- Ends the travel of a hand-set lamp carrier on an upright aluminium post, at the top and at the bottom.
- The carrier's bracket is a 4 mm plate that slides flat on the post's 60 mm wide face. Its edge must meet the stop.
- Datum: the face's inner edge. The bracket covers it from 4 to 48 mm at the lower stop.
- Room across: the face is flat from 3 mm from the datum, where the post's rounded edge ends, to the nearest bolt hole at 22.9 mm.
- Room at the upper stop: 10 mm from the bracket's edge to the top of the capped post.
- Load: half of a 24 kg carrier, let down by hand.
- Outdoors.
- Two are needed on each of two posts, so 160 a year.

Nothing more than a small ledge is needed, so this is a flat block of 18 × 8 mm, laser cut from 4 mm sheet. The 4 mm equals the bracket's thickness, so the bracket's edge meets the stop over its full depth and can't ride over it easily.

The 18 mm width fits on the flat between the post's rounded edge and the bolt hole, from 3 to 21 mm from the datum. The 8 mm height fits under the top of the post, so one shape serves both ends of the travel.

The load is about 118 N on 16 × 4 mm, since the rounded corners don't bear, or under 2 MPa. Strength doesn't set the size; room for a weld does. Aluminium 5052 welds to the aluminium post and is coated with it. The weld runs along the long edge away from the bracket and the end next to the datum. The edge that the bracket meets stays free of weld, since a bead there would hold the bracket off. The corners are rounded by 1 mm.

CAD program (OpenSCAD, mm):

```openscad
// Stop block.
// Ends the carrier's travel.

$fn = 96;

HEAVY = 4;
STOP_BLOCK = [18, 8];
CORNER_R = 1;

module pad(size, r) {
    offset(r) offset(delta = -r) square(size, center = true);
}

module stop_block() {
    linear_extrude(HEAVY) pad(STOP_BLOCK, CORNER_R);
}

stop_block();
```
